On the side of a robot's lower arm is a window, 44 mm wide and 108 mm high with rounded corners, behind which cable plugs are joined. It needs a cover that a fitter can take off on site and that keeps plastic dust and chips out. Counted from the window's centre, the arm offers a flat machined seat about 59 × 151 mm, with M6 threads at ±18 mm across and ±64 mm along. A balancing spring swings past some 34 mm outside the seat. The cover carries no load beyond knocks, and 1,200 are needed a year.

A flat seat and no load call for nothing more than a flat plate. It is laser cut from 2 mm mild steel, which shrugs off knocks better than a thin moulding and needs no tooling. Tumbling rounds the edges for the fitter's hands, and paint keeps rust away.

At 58 × 150 mm, with 10 mm corners, it stays inside the machined seat all round. It laps the window by 7 mm at the sides and 21 mm at the ends, where the screws are.

Four 6.6 mm holes match the M6 threads, 11 mm in from the long edges. Low button-head screws keep the whole within about 6 mm of the seat, far from the spring. The plate is the same either way up and either way round, so it can't be fitted wrongly.

CAD program (FreeCAD, mm):

```python
"""Service cover."""

import FreeCAD as App
import Part
from FreeCAD import Vector

CLEAR = {3: 3.4, 4: 4.5, 5: 5.5, 6: 6.6, 8: 9, 10: 11, 12: 13}


def corners(x, y, about=(0, 0)):
    return [(about[0] + i * x, about[1] + j * y) for i, j in ((1, 1), (-1, 1), (-1, -1), (1, -1))]


BOTTOM_T = 2
SERVICE_COVER = (19, 65, 10)
SERVICE_BOLTS = (18, 64)

thickness = BOTTOM_T
holes = [(corners(*SERVICE_BOLTS), CLEAR[6])]

x, y, radius = SERVICE_COVER
part = Part.makeBox(2 * (x + radius), 2 * (y + radius), thickness, Vector(-x - radius, -y - radius, 0))
part = part.makeFillet(radius, [e for e in part.Edges if e.BoundBox.ZLength > thickness / 2])

for spots, d in holes:
    part = part.cut([Part.makeCylinder(d / 2, thickness + 2, Vector(px, py, -1)) for px, py in spots])

result = part
Part.show(result)
```
